- Foot and bumper under a quadcopter's motor, at the end of an arm.
- Datum: motor axis, x outward along the arm, z = 0 on the ground. The arm is 5 mm thick, with its underside at z 8.
- The arm's end has these corners (x, y, radius): (-17, 6, 10), (-6, 11.5, 14), (4, 13, 25), (19.5, 10, 1.2), (11.8, 3, 5), (10.2, -8.5, 9), (-3, -13.4, 11), (-17, -6, 10).
- Four M3 motor screws come from below on a circle of 8 mm radius, at 45 degrees to x. Their heads are 5.7 mm across and 1.65 mm high, and seat on metal sleeves 4.5 mm across and 2 mm long under the arm.
- The bell turns from z 17.6 up.
- Load: landings of a 0.81 kg aircraft, at times on one foot, on concrete.
- 20,000 a year.

Landings on concrete want something that gives and doesn't chip, so I mould this in TPU.

The upper part is a cup round the arm's end. Its wall is 1.6 mm at the bottom and 1.4 mm at the top, and the play grows from 0.1 to 0.2 mm on the way up. It stops 0.3 mm above the arm, far below the bell. It is open toward the frame, where the arm comes in. Above the parting line the walls have 1 degree of draft, and below it the rim is bevelled.

The lower part is a rounded foot that reaches the ground under the motor's axis. It is cored from above, which avoids a thick lump in the middle and leaves 2.5 mm at the bottom. Between the wells for the screw heads it is still about 5 mm thick, three times the wall, so it cools slowly and may sink there.

Soft plastic under a screw head would creep and the motor would work loose. The sleeves carry the clamping force instead. The TPU beside them is 2.2 mm thick, so it is squeezed by only 0.2 mm and still held. The sleeves' holes are 4.4 mm, a light grip, and the screw heads sit in wells more than 4 mm off the ground.

The part in FreeCAD (millimetres):

```python
"""Right guard."""

import math
import FreeCAD as App
import Part
from FreeCAD import Vector

BOTTOM_Z, BOTTOM_T = 6, 2
ARM_Z = BOTTOM_Z + BOTTOM_T
ARM_NECK_W = 12
MOTOR_PCD = 16  # standard 16 x 16 motor pattern: opposite M3 holes 16 apart
SHAFT_HOLE = 7
MOTOR_PAD = [(-17, -ARM_NECK_W / 2, 10), (-6, -11.5, 14), (4, -13, 25), (19.5, -10, 1.2), (11.8, -3, 5),
             (10.2, 8.5, 9), (-3, 13.4, 11), (-17, ARM_NECK_W / 2, 10)]
SOFT_WALL = 1.6
SOFT_PLAY = 0.1
SLEEVE_D, SLEEVE_L, GUARD_SQUEEZE = 4.5, 2, 0.2  # the motor screws seat on sleeves, which keep their tips 1 under the coils
GUARD_RIM_Z, GUARD_BEVEL, GUARD_TOP, GUARD_END, GUARD_SEAT = 7.5, 1, 13.3, -12.3, ARM_Z - SLEEVE_L - GUARD_SQUEEZE
GUARD_FOOT = [(0, 0), (3.8, 0, 5), (8.6, 4.2, 8), (12.1, GUARD_RIM_Z - GUARD_BEVEL), (12.1, GUARD_RIM_Z), (0, GUARD_RIM_Z)]
HEAD_ROOM = 6.2
DRAFT = 1
DRAFT_SLOPE = math.tan(math.radians(DRAFT))


def outline(corners, z=0, grow=0):
    """A wire at z from counterclockwise corners (x, y), or (x, y, radius) where they are rounded, grown outwards."""
    points, turns = [Vector(corner[0], corner[1], z) for corner in corners], []
    for k, corner in enumerate(corners):
        here, radius = points[k], corner[2] if len(corner) > 2 else 0
        back, ahead = (points[k - 1] - here).normalize(), (points[(k + 1) % len(points)] - here).normalize()
        out_back, out_ahead = Vector(-back.y, back.x, 0), Vector(ahead.y, -ahead.x, 0)
        if radius:
            half = back.getAngle(ahead) / 2
            leg, rise = radius / math.tan(half), radius / math.sin(half) - radius
            turns.append((here + back * leg + out_back * grow,
                          here + (back + ahead).normalize() * rise + (out_back + out_ahead).normalize() * grow,
                          here + ahead * leg + out_ahead * grow))
        else:
            turns.append((here + (out_back + out_ahead) * (grow / (1 + out_back.dot(out_ahead))),))
    edges = []
    for turn, following in zip(turns, turns[1:] + turns[:1]):
        if len(turn) > 1:
            edges.append(Part.Arc(*turn).toShape())
        edges.append(Part.LineSegment(turn[-1], following[0]).toShape())
    return Part.Wire(edges)


def polar(radius, angle):
    return radius * math.cos(math.radians(angle)), radius * math.sin(math.radians(angle))


MOTOR_HOLES = [polar(MOTOR_PCD / 2, 45 + 90 * k) for k in range(4)]


def rim_cup(edge, parting, bevel, floor, top):
    """A soft cup that fits round the edge of a plate, drafted above the parting and bevelled below it."""
    outside = SOFT_PLAY + SOFT_WALL
    cup = Part.makeLoft([outline(edge, parting - bevel, outside - bevel),
                         outline(edge, parting, outside),
                         outline(edge, top, outside - (top - parting) * DRAFT_SLOPE)], True, True)
    pocket = Part.makeLoft([outline(edge, floor, SOFT_PLAY),
                            outline(edge, top, SOFT_PLAY + (top - floor) * DRAFT_SLOPE)], True, True)
    return cup.cut(pocket)


def make_left_guard():
    """Under the front left and the rear right motor; the arm comes in from -X."""
    pad = [(-30, -ARM_NECK_W / 2), *MOTOR_PAD, (-30, ARM_NECK_W / 2)]
    guard = rim_cup(pad, GUARD_RIM_Z, GUARD_BEVEL, ARM_Z, GUARD_TOP)

    low, high = 0, 20
    keep = Part.Face(Part.makePolygon([
        Vector(GUARD_END + (low - GUARD_RIM_Z) * DRAFT_SLOPE, -30, low),
        Vector(40, -30, low),
        Vector(40, -30, high),
        Vector(GUARD_END + (high - GUARD_RIM_Z) * DRAFT_SLOPE, -30, high),
        Vector(GUARD_END + (low - GUARD_RIM_Z) * DRAFT_SLOPE, -30, low),
    ])).extrude(Vector(0, 60, 0))
    guard = guard.common(keep)

    section = Part.Face(outline(GUARD_FOOT)).rotated(Vector(0, 0, 0), Vector(1, 0, 0), 90)
    foot = section.revolve(Vector(0, 0, 0), Vector(0, 0, 1), 360)
    guard = guard.fuse(foot).removeSplitter()

    cuts = [Part.makeCone(2.5, SHAFT_HOLE / 2, ARM_Z - 2.5, Vector(0, 0, 2.5))]  # cored
    for x, y in MOTOR_HOLES:
        cuts.append(Part.makeCone(HEAD_ROOM / 2 + 0.1, HEAD_ROOM / 2, GUARD_SEAT, Vector(x, y, 0)))
        cuts.append(Part.makeCylinder((SLEEVE_D - SOFT_PLAY) / 2, GUARD_TOP + 2, Vector(x, y, -1)))
    for tool in cuts:
        guard = guard.cut(tool)
    return guard


result = make_left_guard().mirror(Vector(0, 0, 0), Vector(0, 1, 0))
Part.show(result)
```
